- Joins a drone's arm tube to its folding hinge, level to 90 degrees down.
- Datum: pivot axis; X outward, Z up, arm level.
- Pivot: 5 mm pin in two bushes, 6 mm outside, with 10 x 0.5 mm flanges, between cheeks 18 mm apart.
- Level stop: the cheeks' front faces at X 6.5, Z 8 to 10.
- Hanging stop: a 16 mm wide toe whose face runs from (-12.3, -14.5) to (-13.9, -18.5).
- Lock: a sprung 5 mm bar at Z 5.5 slides from X -12.3 to -9.5, then up to 2.1 further. It must rest while the arm is folded, and wedge out play when level.
- Tube: 20 mm outside, 18 mm bore, axis at Z 3; replaceable without glue, unable to turn.
- Three 2.3 mm leads pass from the tube to below the pivot.
- Load: 22 N up at X 185.
- Outdoors. 2,000 a year.

Stop, ramp and pivot must keep their places within hundredths, so the socket is milled from one block of 7075, then anodised.

A 26 mm flange meets the cheeks at X 6.5. With 4.1 N m on a 9 mm lever it carries 452 N. Behind it two lugs, 16.8 mm over all, hold the bushes with 0.2 mm of end play. Their ends are a cam of 11 mm radius about the pivot, so the bar stays put while the arm swings. On top, an 8 degree ramp lets the bar wedge out play and stay there by friction.

The barrel is 23 mm outside with a 20.1 mm bore, and grips 29 mm of tube. A 1 mm slit underneath and two M2.5 screws close it; a set screw in each side keys the tube. The slope under the barrel lies on the toe when the arm hangs.

An opening 7 mm wide and 16 mm high in the flange reaches down to the tube's bore, so the leads run straight under the pivot.

The part in FreeCAD (millimetres):

```python
"""Arm socket."""

import math
import FreeCAD as App
import Part
from FreeCAD import Vector

M25 = 2.5
M25_CLEAR = 2.7
LEAD_IN = 0.3
SEAT_PLAY = 0.1  # of a tube in its open clamp
CHEEK_GAP = 18
NOSE = 6.5
BUSH_D = 6
BUSH_FLANGE = 0.5
END_PLAY = 0.2  # of the bushed lugs between the cheeks
BAR_D = 5
BAR_Z = 5.5
CAM_R = 11
RAMP_ANGLE = 8  # greased, with the slots in the cheeks that guide the bar: it takes up the arm's play, locks itself from a friction of 0.07, and lets go with 13 to 20 N
BAR_SHUT = -9.5  # where the bar first meets the ramp
ARM_RISE = 3  # tube axis above the pivot
ARM_D = 20
FLANGE_D, FLANGE_T = 26, 2
FLANGE_BLEND = 6.5
SOCKET_D, SOCKET_END = 23, 38
SOCKET_SEAT = 9  # the shoulder that the tube stops on
LUG_GAP, LUG_W, LUG_HUB, LUG_BLEND = 7.8, CHEEK_GAP - 2 * BUSH_FLANGE - END_PLAY, 5, 3.5
LUG_BOTTOM = ARM_RISE - FLANGE_D / 2
EAR_W, EAR_REACH, EAR_START, SLIT = 8, 17.5, 20, 1
PINCH_X, PINCH_REACH = (24, 34), 14.3
ARM_KEY_X = 29  # a set screw in each side
EAR_BLEND, SPOT_FACE = 4.5, 5
SLIT_SAW, SLIT_OVERCUT = 32, 0.5  # the slit ends in the saw's arc
WIRE_WAY, WIRE_WAY_Z = (16, 7), 2  # down to the tube's bore: the motor leads run straight under the pivot, clear of the lock
SIDES = (-1, 1)


def line(a, b):
    return Part.LineSegment(a, b).toShape()


def arc(a, b, c):
    return Part.Arc(a, b, c).toShape()


def arc_middle(center, radius, a, b):
    """The point halfway along the short arc from a to b."""
    return center + ((a - center) + (b - center)).normalize() * radius


def lug_profile():
    """A lug seen along the pivot: hub, locking ramp and the cam on which the bar rests while the arm is folded."""
    slope = math.radians(RAMP_ANGLE)
    ramp = BAR_Z * math.cos(slope) - BAR_SHUT * math.sin(slope) - BAR_D / 2  # its distance from the pivot
    root = NOSE + FLANGE_T / 2
    heel = math.sqrt(CAM_R ** 2 - LUG_BOTTOM ** 2)

    def on_slope(along, above):
        return Vector(along * math.cos(slope) - above * math.sin(slope), 0,
                      along * math.sin(slope) + above * math.cos(slope))

    pivot = Vector(0, 0, 0)
    blend_x = -math.sqrt((LUG_HUB + LUG_BLEND) ** 2 - (ramp + LUG_BLEND) ** 2)
    blend = on_slope(blend_x, ramp + LUG_BLEND)
    hub_top = Vector(0, 0, LUG_HUB)
    hub_end = blend * (LUG_HUB / (LUG_HUB + LUG_BLEND))
    ramp_start = on_slope(blend_x, ramp)
    ramp_end = on_slope(-math.sqrt(CAM_R ** 2 - ramp ** 2), ramp)
    cam_end = Vector(-heel, 0, LUG_BOTTOM)
    root_bottom, root_top = Vector(root, 0, LUG_BOTTOM), Vector(root, 0, LUG_HUB)
    return Part.Face(Part.Wire([
        line(root_bottom, root_top),
        line(root_top, hub_top),
        arc(hub_top, arc_middle(pivot, LUG_HUB, hub_top, hub_end), hub_end),
        arc(hub_end, arc_middle(blend, LUG_BLEND, hub_end, ramp_start), ramp_start),
        line(ramp_start, ramp_end),
        arc(ramp_end, Vector(-CAM_R, 0, 0), cam_end),
        line(cam_end, root_bottom),
    ]))


def blended_profile(d, width, reach, blend_r):
    """A disc seen along the tube, with a block below it that blends into the disc."""
    y = width / 2 + blend_r
    z = -math.sqrt((d / 2 + blend_r) ** 2 - y ** 2)
    blend = Vector(0, y, z)
    on_disc = blend * (d / (d + 2 * blend_r))
    on_block = Vector(0, width / 2, z)
    middle = arc_middle(blend, blend_r, on_disc, on_block)
    corner = Vector(0, width / 2, -reach)
    on_disc2, middle2, on_block2, corner2 = [Vector(0, -p.y, p.z) for p in (on_disc, middle, on_block, corner)]
    face = Part.Face(Part.Wire([
        arc(on_disc2, Vector(0, 0, d / 2), on_disc),
        arc(on_disc, middle, on_block),
        line(on_block, corner),
        line(corner, corner2),
        line(corner2, on_block2),
        arc(on_block2, middle2, on_disc2),
    ]))
    return face.translated(Vector(0, 0, ARM_RISE))


def countersunk(radius, depth, point, direction):
    """A hole with a 90 degree lead-in, to cut away."""
    hole = Part.makeCylinder(radius, depth, point, direction)
    return hole.fuse(Part.makeCone(radius + LEAD_IN, radius, LEAD_IN, point, direction))


lug = lug_profile()
# The flange is squared off below to carry the lugs
flange = blended_profile(FLANGE_D, LUG_W, FLANGE_D / 2, FLANGE_BLEND)
# A slit clamp: the barrel, and the ears below it
barrel = blended_profile(SOCKET_D, EAR_W, EAR_REACH, EAR_BLEND)
back, ear = NOSE + FLANGE_T, ARM_RISE - EAR_REACH
saw_z = ARM_RISE - ARM_D / 2 + SLIT_OVERCUT - SLIT_SAW / 2

socket = barrel.translated(Vector(back, 0, 0)).extrude(Vector(SOCKET_END - back, 0, 0))
wedge = Part.Face(Part.makePolygon([
    Vector(back, -EAR_W, LUG_BOTTOM),
    Vector(back, -EAR_W, ear),
    Vector(EAR_START, -EAR_W, ear),
    Vector(back, -EAR_W, LUG_BOTTOM),
]))
socket = socket.cut(wedge.extrude(Vector(0, 2 * EAR_W, 0)))
socket = socket.fuse(flange.translated(Vector(NOSE, 0, 0)).extrude(Vector(FLANGE_T, 0, 0)))
for y in (LUG_GAP / 2, -LUG_W / 2):
    socket = socket.fuse(lug.translated(Vector(0, y, 0)).extrude(Vector(0, (LUG_W - LUG_GAP) / 2, 0)))
socket = socket.removeSplitter()

bore = (ARM_D + SEAT_PLAY) / 2
socket = socket.cut(countersunk(bore, SOCKET_END - SOCKET_SEAT, Vector(SOCKET_END, 0, ARM_RISE), Vector(-1, 0, 0)))

way_r = WIRE_WAY[1] / 2
way_top = WIRE_WAY_Z + WIRE_WAY[0] / 2
way_bottom = WIRE_WAY_Z - WIRE_WAY[0] / 2
a, b = Vector(NOSE, way_r, way_bottom + way_r), Vector(NOSE, way_r, way_top - way_r)
c, d = Vector(NOSE, -way_r, way_top - way_r), Vector(NOSE, -way_r, way_bottom + way_r)
wire_way = Part.Face(Part.Wire([
    line(a, b),
    arc(b, Vector(NOSE, 0, way_top), c),
    line(c, d),
    arc(d, Vector(NOSE, 0, way_bottom), a),
]))
socket = socket.cut(wire_way.extrude(Vector(SOCKET_SEAT - NOSE, 0, 0))).removeSplitter()
way_edges = [
    e for e in socket.Edges
    if e.BoundBox.XLength < 0.01
    and NOSE - 0.01 < e.CenterOfMass.x < SOCKET_SEAT + 0.01
    and all(abs(abs(v.Y) - way_r) < 0.001 for v in e.Vertexes)
]
socket = socket.makeChamfer(LEAD_IN, way_edges)

saw_top, saw_end = saw_z + SLIT_SAW / 2, SOCKET_END + SLIT_SAW / 2
saw_mid = SLIT_SAW / 2 * math.sqrt(0.5)
a, b = Vector(EAR_START - SLIT_SAW / 2, -SLIT / 2, saw_z), Vector(EAR_START, -SLIT / 2, saw_top)
c, d = Vector(saw_end, -SLIT / 2, saw_top), Vector(saw_end, -SLIT / 2, saw_z)
slit = Part.Face(Part.Wire([
    arc(a, Vector(EAR_START - saw_mid, -SLIT / 2, saw_z + saw_mid), b),
    line(b, c),
    line(c, d),
    line(d, a),
]))
socket = socket.cut(slit.extrude(Vector(0, SLIT, 0)))

pinch_z = ARM_RISE - PINCH_REACH
pinch_start = EAR_W / 2 + EAR_BLEND
for side, hole in zip(SIDES, (M25_CLEAR, M25)):
    inward = Vector(0, -side, 0)
    socket = socket.cut(countersunk(BUSH_D / 2, LUG_W / 2, Vector(0, side * LUG_W / 2, 0), inward))
    socket = socket.cut([
        Part.makeCylinder(hole / 2, pinch_start, Vector(x, side * pinch_start, pinch_z), inward) for x in PINCH_X
    ])
    socket = socket.cut(
        Part.makeCylinder(M25 / 2, SOCKET_D / 2, Vector(ARM_KEY_X, side * SOCKET_D / 2, ARM_RISE), inward))
socket = socket.cut([
    Part.makeCylinder(SPOT_FACE / 2, EAR_BLEND, Vector(x, -EAR_W / 2, pinch_z), Vector(0, -1, 0)) for x in PINCH_X
])

result = socket.removeSplitter()
Part.show(result)
```
